Design the hub on which a free-rolling front wheel of a delivery robot turns. Each robot has two and 80 are needed a year. All positions run along the axle from the wheel's seating face, outward positive.

- Bearings: two sealed 6204 (20 x 47 x 14 mm), from -21.5 to -7.5 and from 7.5 to 21.5 mm. A 15 mm spacer separates their inner rings.
- Wheel: a 4 mm thick disc with a 56.2 mm bore and four 9 mm holes on an 80 mm circle, held by M8 x 12 screws from outside.
- On the hub's side of the disc, six screw heads of 10 mm stand on a 118 mm circle.
- A dust cap with a 47.03 mm spigot, 7 mm long, is pressed into the outer end; its shoulder sits at 29.5 mm.
- The steering knuckle's face is at -24.5 mm.
- Load at the wheel's middle, at 2 mm: 425 N steady, 1.1 kN against a kerb. Mud and water.

Everything but the bolt holes is round about one axis, so the hub is turned from a C45 billet and then drilled and tapped.

The bearing seats are 46.98 mm, a light press fit for rings that turn under load. Between them a 41 mm bore leaves a shoulder 15 mm wide, as long as the inner spacer, so both rings of each bearing line up. The outer seat runs on to the end and takes the dust cap as well.

The flange is 98 mm across. That leaves 5 mm of steel outside the M8 threads and 5 mm of air to the screw heads. At 8 mm thick it uses the whole thread that a 12 mm screw has left behind the disc. A 56 mm spigot centres the wheel, with 4.5 mm of wall round the bearings. The wheel's middle lies between the two bearings, so the load doesn't overhang.

The model, in FreeCAD:

```python
"""Front hub, along z, outward positive. z counts from the robot's middle plane: the wheel's seating face is at z = 300.5."""

from math import cos, radians, sin

import FreeCAD as App
import Part
from FreeCAD import Vector

N7 = 0.02


def circle_of(d, count, start=0):
    """Points on a pitch circle."""
    turns = [radians(start + 360 * k / count) for k in range(count)]
    return [(d / 2 * cos(a), d / 2 * sin(a)) for a in turns]


TRACK = 605
WHEEL_Y = TRACK / 2
RIM_T = 2
WHEEL_BOLTS = circle_of(80, 4)
HUB_D = 56
HUB_FLANGE_D = 98
HUB_FLANGE_T = 8
HUB_FACE = WHEEL_Y - RIM_T
HUB_NOSE = 330
FRONT_BEARINGS = (279, 308)


def holes(shape, points, d, z, depth):
    tools = [Part.makeCylinder(d / 2, depth, Vector(x, y, z)) for x, y in points]
    return shape.cut(tools)


def turn(profile):
    """Revolves corners (radius, z) about z."""
    points = [Vector(r, 0, z) for r, z in profile]
    face = Part.Face(Part.makePolygon(points + points[:1]))
    return face.revolve(Vector(0, 0, 0), Vector(0, 0, 1), 360)


def stepped(start, steps, lead=0.5):
    """Corners (radius, z) of steps (diameter, end), with a lead-in at both ends; a bore's lead is negative."""
    corners = []
    for d, end in steps:
        corners += [(d / 2, start), (d / 2, end)]
        start = end
    (r0, z0), (r1, z1) = corners[0], corners[-1]
    return [(r0 - lead, z0), (r0, z0 + abs(lead)), *corners[1:-1], (r1, z1 - abs(lead)), (r1 - lead, z1)]


def shaft(start, outside, inside, lead=0.5):
    """A turned body from its outside and inside steps."""
    bore = stepped(start, inside, -lead)
    return turn(stepped(start, outside, lead) + bore[::-1])


HUB_OUTSIDE = [(HUB_FLANGE_D, HUB_FACE), (HUB_D, HUB_NOSE)]
FRONT_HUB = dict(start=FRONT_BEARINGS[0], outside=[(HUB_D, HUB_FACE - HUB_FLANGE_T), *HUB_OUTSIDE],
                 inside=[(47 - N7, FRONT_BEARINGS[0] + 14), (41, FRONT_BEARINGS[1]), (47 - N7, HUB_NOSE)])  # seats of two 6204


def make_front_hub():
    piece = shaft(**FRONT_HUB)
    return holes(piece, WHEEL_BOLTS, 8, HUB_FACE - HUB_FLANGE_T, HUB_FLANGE_T)


result = make_front_hub()
Part.show(result)
```
